- Draws the forefoot sideways toward a fixed plate, so that it stays centred. A helper closes it with one hand.
- Datum: the toe axis for heights; sideways from the middle of the leg, toward the big toe; fore and aft from the face of the hook tape.
- Forefoot strap: a 20 mm band that runs up the foot's side, its outer face 67 out. It leans forward by 20° as it rises: its front edge is 15.3 ahead of the tape's face at height −12, and 20.8 ahead at height 3. This piece is sewn to it around the height of the toe axis.
- Fixed plate: 80 to 139 out, heights 15 to 65. Hook tape, 20 × 25, is centred 90.5 out at height 51.5.
- Pull: by hand, taken as 30 N.
- Environment: indoors, against a sock or skin.
- Quantity: 40 a year.

The strap must turn a corner: it leaves the foot's side running fore and aft, and lies flat on a plate that faces forward. I cut it from 1 mm loop-faced webbing by laser, which seals the edges, and set the folds hot over a form.

At the foot a flap 15 mm high turns forward and lies 12 to 18 mm across the forefoot strap, which gives room for the seam. From there the band rises outward and widens to 28 mm, so it covers nearly all of the tape. On 5 cm² of tape a 30 N pull is 6 N/cm², mostly in shear, which hook and loop holds best.

The flap's end slopes, because the forefoot strap leans. With a square end, the flap's lower front corner would stand 4.7 mm past the strap's edge, where no stitch can hold it. So the flap is 6 mm shorter at its lower edge than at its upper one, and its end stays 0.8 to 1.3 mm inside the strap's edge.

The upper end leans by 21° and reaches above the plate's edge. There it folds back on itself for 22 mm. That doubled hem gives the fingers something to pull.

The part in build123d (millimetres):

```python
"""Side strap. Sewn to the forefoot strap, it draws the foot toward the strap plate; y = 0 lies on the hook tape, and z = 0 is level with the toe axis. The big toe's side is -x, and forward is -y."""

import math
from build123d import *

LIGHT_WEBBING = 1
EASE = 2
RELIEF_DEPTH = 2
SOLE_INNER = -65
FOREFOOT_WIDTH = 20
SIDE_STRAP_TOP, SIDE_STRAP_WIDTH, SIDE_STRAP_LEAN, SIDE_STRAP_HEM = (-96, 68), 28, 21, 22
SIDE_STRAP_SEAM, SIDE_STRAP_FOOT, SIDE_STRAP_BELLY = (-12, 3), 10, (-65, 29, 20)
SIDE_STRAP_SLOPE = 6  # the flap is so much shorter at its lower edge, to stay on the leaning forefoot strap


def polar(radius, angle):
    return Vector(radius, 0).rotate(Axis.Z, angle)


def level(z):
    return Plane.XY.offset(z)


def outline(*corners):
    """A face through corners (u, v) or (u, v, radius)."""
    face = Face(Wire.make_polygon([corner[:2] for corner in corners]))
    for u, v, *radius in corners:
        if radius:
            face = face.fillet_2d(radius[0], [face.vertices().sort_by_distance((u, v, 0))[0]])
    return face


def course(start, heading, *run):
    """A line of straights (length) and arcs (radius, angle; + turns left)."""
    here, edges = Vector(start), []
    for step in run:
        if isinstance(step, tuple):
            radius, angle = math.copysign(*step), step[1]
            centre = here + polar(radius, heading + 90)
            edges.append(Edge.make_three_point_arc(*(centre + polar(radius, heading - 90 + angle * f) for f in (0, 0.5, 1))))
            heading += angle
        else:
            edges.append(Edge.make_line(here, here + polar(step, heading)))
        here = edges[-1] @ 1
    return edges


def bent(thickness, start, heading, *run):
    """The section of a strip along a course whose radii are the inside ones. It lies to the left, or to the right if thickness is negative."""
    near, far = (course(Vector(start) + polar(shift, heading + 90), heading, *[(step[0] + abs(thickness) * (step[1] * way > 0), step[1]) if isinstance(step, tuple) else step for step in run])
                 for shift, way in ((0, thickness), (thickness, -thickness)))
    return Face(Wire([*near, *far, Edge.make_line(near[0] @ 0, far[0] @ 0), Edge.make_line(near[-1] @ 1, far[-1] @ 1)]))


top, across = Vector(SIDE_STRAP_TOP), polar(SIDE_STRAP_WIDTH / 2, SIDE_STRAP_LEAN)
left, right, fold, (low, high) = top - across, top + across, SOLE_INNER - 1 - 3 * LIGHT_WEBBING, SIDE_STRAP_SEAM
with BuildPart() as strap:
    with BuildSketch(Plane.XZ):
        add(outline((left.X, left.Y), (fold - SIDE_STRAP_FOOT, low, EASE), (fold, low), (fold, high), (fold - LIGHT_WEBBING, high + RELIEF_DEPTH), SIDE_STRAP_BELLY, (right.X, right.Y)))
    extrude(amount=LIGHT_WEBBING)
    with BuildSketch(level(low)):
        add(bent(-LIGHT_WEBBING, (fold, 0), 0, (LIGHT_WEBBING, -90), FOREFOOT_WIDTH - 2 * LIGHT_WEBBING))
    extrude(amount=high - low)
    with BuildSketch(Plane.YZ):  # slopes the flap's end
        add(outline((-FOREFOOT_WIDTH, low), (SIDE_STRAP_SLOPE - FOREFOOT_WIDTH, low), (-FOREFOOT_WIDTH, high)))
    extrude(amount=fold, mode=Mode.SUBTRACT)
    with BuildSketch(Plane((left.X, 0, left.Y), (0, 1, 0), (across.X, 0, across.Y))):
        add(bent(LIGHT_WEBBING, (0, 0), 90, (LIGHT_WEBBING, 180), SIDE_STRAP_HEM))
    extrude(amount=SIDE_STRAP_WIDTH)

result = strap.part
```
